- Sits between the screw heads and the carbon hub of a drone's propeller.
- Datum: the rotor's axis, on the hub's outer face.
- Hub: 72 × 46 mm and 12 mm thick, with a 10 mm centre bore and four holes for M4 screws on a 23 mm circle.
- The screws are 25 mm long. The motor behind the hub is tapped 11 mm deep.
- Each screw clamps with about 2 kN. Thrust reaches 290 N and torque 13 N m, at up to 3,500 rpm.
- The carbon must not be crushed under the heads.
- Rain and dust; taken off whenever the propeller is removed.
- 480 a year, eight per aircraft.

Bare M4 heads, 7 mm across, would press the carbon with 2,000 N on about 25 mm², or 80 MPa. A common washer under all four heads, 4 mm thick, spreads each screw's load at about 30° to a patch 11.6 mm across on the hub: 2,000 N on about 90 mm², or 22 MPa.

It is turned from 6061-T6 bar, 36 mm across and 4 mm thick, drilled in a jig and tumbled, then anodised all over, at least 15 µm thick, and sealed. Bare aluminium against the carbon would corrode there in rain. The coat adds about 0.01 mm to each surface, which the screws' holes have room for. The heads rub on it at every propeller change, so a washer worn to bare metal under them is replaced. The 10 mm bore matches the hub's. The four 4.5 mm holes on the 23 mm circle keep 4.25 mm of metal both to the bore and to the rim.

The thickness also suits the screws: 4 mm of washer and 12 mm of hub leave 9 mm in the motor's 11 mm threads. A 1 mm chamfer breaks the outer edge, which is handled at every propeller change. The disc is symmetrical about its axis, so it adds no imbalance by design.

The part in CadQuery (millimetres):

```python
"""Propeller washer."""

import cadquery as cq

CLEAR = {3: 3.4, 4: 4.5, 5: 5.5, 6: 6.6}
PROP_PILOT = 10
PROP_PCD = 23
WASHER_D = 36
WASHER_T = 4
WASHER_CHAMFER = 1

# Anodised all over and sealed after drilling and tumbling: bare aluminium would corrode against the carbon hub.
washer = (
    cq.Workplane("XY")
    .circle(WASHER_D / 2)
    .extrude(WASHER_T)
    .faces(">Z")
    .edges()
    .chamfer(WASHER_CHAMFER)
    .faces(">Z")
    .workplane(origin=(0, 0, WASHER_T))
    .hole(PROP_PILOT)
    .faces(">Z")
    .workplane(origin=(0, 0, WASHER_T))
    .polarArray(PROP_PCD / 2, 45, 360, 4)
    .hole(CLEAR[4])
)

result = washer
```
